- Load-bearing strip on top of the padded left shoulder strap of an exoskeleton's vest. The padding alone would stretch.
- Datum: the point where the strap comes off its fold over the shoulder. From there its centre line runs 180 mm straight, turns 18° to the left, and runs another 180 mm to the strap's end.
- The strap is 68 mm wide and flat along this line.
- A buckle for 25 mm webbing is sewn to the lower end of this strip and needs the strap's last 30 mm free. Its slot lies 43 to 46 mm up from the strap's end, behind a bar 3 mm wide and 8 mm thick.
- Pull: 500 N at most.
- Sweat and washing.
- 30 a year.

The strip has to follow the strap's line, or the pull would twist the padding. Straight webbing would pucker at the 18° turn, and a curve cut out of wider webbing, with edges eased to 300 mm radius, would sever the lengthwise yarns, which carry the pull. Even with the webbing laid along the line between the strip's ends, only about 3 mm of the 25 mm width would run through whole; the rest would hold by the weave alone, and stretch.

So the strip is one straight length of 25 mm webbing with its woven edges whole, turned by a tuck that is stitched flat: it takes up 2 × 25 × tan 9° = 8 mm at the inner edge and nothing at the outer. There the webbing lies in three layers, 4.5 mm thick, over a wedge that is 4 mm wide at the inner edge. Hot cutting by laser seals the two ends.

Its width is 25 mm, to suit the buckle. At 1.5 mm thick, less the seam marks of 22 × 0.3 mm, the section is 25 × 1.5 − 22 × 0.3 = 30.9 mm². 500 N is then 500 / 30.9 = 16 MPa, which is low for nylon whose yarns run through. In a strip cut to the curve, the 3 mm that do would cross the marks too, where 1.5 − 0.3 = 1.2 mm of thickness is left. They would take up to 500 / (3 × 1.2) = 139 MPa, too near to breaking.

It starts 2 mm past the fold, so it doesn't stiffen the bend over the shoulder. Its lower end holds the buckle: it goes up through the slot, round the bar and back, and is sewn down on itself. That leaves the strap's last 44 mm free. If it lay flat to 30 mm short of the strap's end, it would reach only 16 mm past the slot's bar, and the way round that bar takes 8 + 3 + 8 = 19 mm, or 24 mm with the bends of webbing this thick. So it is 40 mm longer, which leaves 16 + 40 − 24 = 32 mm to sew down, where at least 30 mm are needed. With the tuck, that makes 372 mm of webbing.

Five cross seams join it to the strap, three before the turn and two after it, 56 mm apart in each run. The laser marks them while it cuts, so the sewer needs no template. The lowest lies under the turned-back end, so it is sewn before that end is turned back.

CAD program (build123d, mm):

```python
"""Left shoulder tape. x runs down the strap from the end of its flap, so the brief's datum lies at x = 97.5; z = 0 is the strap's face."""

import math
from build123d import *

HANDS = {"left": 1, "right": -1}
WEBBING_T = 1.5
SHOULDER_T = 5
SHOULDER_FLAP = 30
SHOULDER_R = 19
TAPE_W = 25
SHOULDER_RUNS = (180, 180)
SHOULDER_TURN = 18
SEAM_W = 0.3
SEAM_DEPTH = 0.3
SEAM_PITCH = 56
BUCKLE_BAR = (3, 8)  # width and thickness of the bar that the strip's end goes round
BAR_UP = 46  # from the strap's end up to that bar
TURN_BACK = 40  # what the strip needs beyond a flat end, to go round the bar and be sewn down
LOOP_R = 0.5
LOOP_GAP = 0.2  # drawn under the turned-back end
CUT = Mode.SUBTRACT


def outline(points):
    """A face through (x, y) corners; a third number rounds that corner."""
    stops = []
    for a, b, c in zip(points[-1:] + points[:-1], points, points[1:] + points[:1]):
        p = Vector(*b[:2])
        if len(b) < 3:
            stops.append((p, None, p))
            continue
        u, v = (Vector(*a[:2]) - p).normalized(), (Vector(*c[:2]) - p).normalized()
        half = math.radians(u.get_angle(v)) / 2
        reach = b[2] / math.tan(half)
        stops.append((p + u * reach, p + (u + v).normalized() * (b[2] / math.sin(half) - b[2]), p + v * reach))
    edges = []
    for (start, middle, end), (following, _, _) in zip(stops, stops[1:] + stops[:1]):
        if middle is not None:
            edges.append(Edge.make_three_point_arc(start, middle, end))
        if (following - end).length > 1e-6:
            edges.append(Edge.make_line(end, following))
    face = Face(Wire(edges))
    return face if face.normal_at().Z > 0 else -face


def oblong(x0, x1, y0, y1, r=0):
    return outline([(x, y, r) if r else (x, y) for x, y in ((x0, y0), (x1, y0), (x1, y1), (x0, y1))])


def prism(face, z0, z1, on=Plane.XY):
    return Solid.extrude(on * (Pos(0, 0, z0) * face), on.z_dir * (z1 - z0))


def layer(faces, z0, z1, mode=Mode.ADD, on=Plane.XY):
    """Extrudes faces between two heights into the part being built."""
    add([prism(face, z0, z1, on) for face in (faces if isinstance(faces, list) else faces.faces())], mode=mode)


def allowance(t, angle, r, k=0.5):
    return math.radians(abs(angle)) * (r + k * t)


def swung(t, bend, share=1):
    """Where the flat lies after a share of one bend."""
    x, skew, angle, r, k = bend
    line, arc, axis = Pos(x, 0) * Rot(0, 0, skew), allowance(t, angle, r, k), t + r if angle > 0 else -r
    return line * Pos(-arc / 2, 0, axis) * Rot(0, -angle * share, 0) * Pos(arc / 2 - arc * share, 0, -axis) * line.inverse()


def facets(t, bends):
    places = [Location()]
    for bend in bends:
        places.append(places[-1] * swung(t, bend))
    return places


def folded(flat, t, bends):
    """The solid of a flat pattern after bending."""
    parts, rest, places = [], flat, facets(t, bends)
    for bend, place in zip(bends, places):
        line, arc = Pos(bend[0], 0) * Rot(0, 0, bend[1]), allowance(t, *bend[2:])
        parts.append(place * prism((rest - line * oblong(-arc / 2, 2000, -2000, 2000)).faces()[0], 0, t))
        sections, spans = [], []
        for k in range(9):
            x = arc * (k / 8 - 0.5)
            cut = Compound(((line.inverse() * flat) & Edge.make_line((x, -2000), (x, 2000))).edges()).bounding_box()
            spans.append((round(cut.min.Y, 3), round(cut.max.Y, 3)))
            sections.append(swung(t, bend, k / 8) * line * Wire.make_polygon([(x, cut.min.Y, 0), (x, cut.max.Y, 0), (x, cut.max.Y, t), (x, cut.min.Y, t)]))
        hinge = Axis(line * Pos(-arc / 2, 0, t + bend[3] if bend[2] > 0 else -bend[3]) * Rot(math.copysign(90, bend[2]), 0, 0))
        parts.append(place * (Solid.revolve(Face(sections[0]), abs(bend[2]), hinge) if len(set(spans)) == 1 else Solid.make_loft(sections)))
        rest = (rest - line * oblong(-2000, arc / 2, -2000, 2000)).faces()[0]
    parts.append(places[-1] * prism(rest, 0, t))
    return parts[0].fuse(*parts[1:], tol=1e-4).clean() if bends else parts[0]


def shoulder_line(side):
    """Frames along a shoulder strap's flat: after the fold, after its curve, and at its end."""
    start = Pos(SHOULDER_FLAP + allowance(SHOULDER_T, 180, SHOULDER_R), 0)
    knee = start * Pos(SHOULDER_RUNS[0], 0) * Rot(0, 0, HANDS[side] * SHOULDER_TURN)
    return start, knee, knee * Pos(SHOULDER_RUNS[1], 0)


def ribbon(side, w, x0, tip, shorter=0):
    start, knee, end = shoulder_line(side)
    mitre = knee * Rot(0, 0, -knee.orientation.Z / 2)
    edge = lambda s: [(x0, s * w / 2), tuple((mitre * Pos(0, s * w / 2 / math.cos(math.radians(knee.orientation.Z / 2)))).position)[:2], (*tuple((end * Pos(-shorter, s * w / 2)).position)[:2], tip)]
    return outline(edge(-1) + edge(1)[::-1])


def shoulder_seams(side, w):
    start, knee, _ = shoulder_line(side)
    return [(run * Pos(first + SEAM_PITCH * k, 0), w - 3) for run, first, count in ((start, 24, 3), (knee, 50, 2)) for k in range(count)]


def shoulder_tuck(side, w):
    """The wedge that is folded away on the inside of the turn; it runs out to nothing on the outside."""
    hand, half = HANDS[side], w * math.tan(math.radians(SHOULDER_TURN / 4))
    return shoulder_line(side)[1] * Rot(0, 0, -hand * SHOULDER_TURN / 2) * outline([(0, -hand * w / 2), (half, hand * w / 2), (-half, hand * w / 2)])


def buckle_bends(side):
    """Up through the buckle's slot, round its bar and back onto the strip."""
    (wide, thick), knee, s, bends = BUCKLE_BAR, shoulder_line(side)[1], SHOULDER_RUNS[1] - BAR_UP, []
    for straight, angle in ((0, 90), (thick - LOOP_R, 90), (wide, 90), (thick - WEBBING_T - LOOP_R - LOOP_GAP, -90)):
        arc = allowance(WEBBING_T, angle, LOOP_R)
        middle = s + straight + arc / 2
        bends.append((knee.position.X + middle / math.cos(math.radians(SHOULDER_TURN)), HANDS[side] * SHOULDER_TURN, angle, LOOP_R, 0.5))
        s = middle + arc / 2
    return bends


def shoulder_tape_flat(side):
    """Straight webbing, drawn with its tuck already sewn."""
    return ribbon(side, TAPE_W, shoulder_line(side)[0].position.X + 2, 1, 30 - TURN_BACK), WEBBING_T, buckle_bends(side)


pattern = shoulder_tape_flat("left")
seams = shoulder_seams("left", TAPE_W)

solid, (_, t, bends) = folded(*pattern), pattern
with BuildPart() as piece:
    add(solid)
    layer([shoulder_tuck("left", TAPE_W)], t, 3 * t)  # the tuck's two upper layers
    for at, length in seams:
        facet = facets(t, bends)[sum(bend[0] < at.position.X for bend in bends)]
        layer([at * oblong(-SEAM_W / 2, SEAM_W / 2, -length / 2, length / 2)], t - SEAM_DEPTH, t, CUT, Plane(facet))

result = piece.part
```
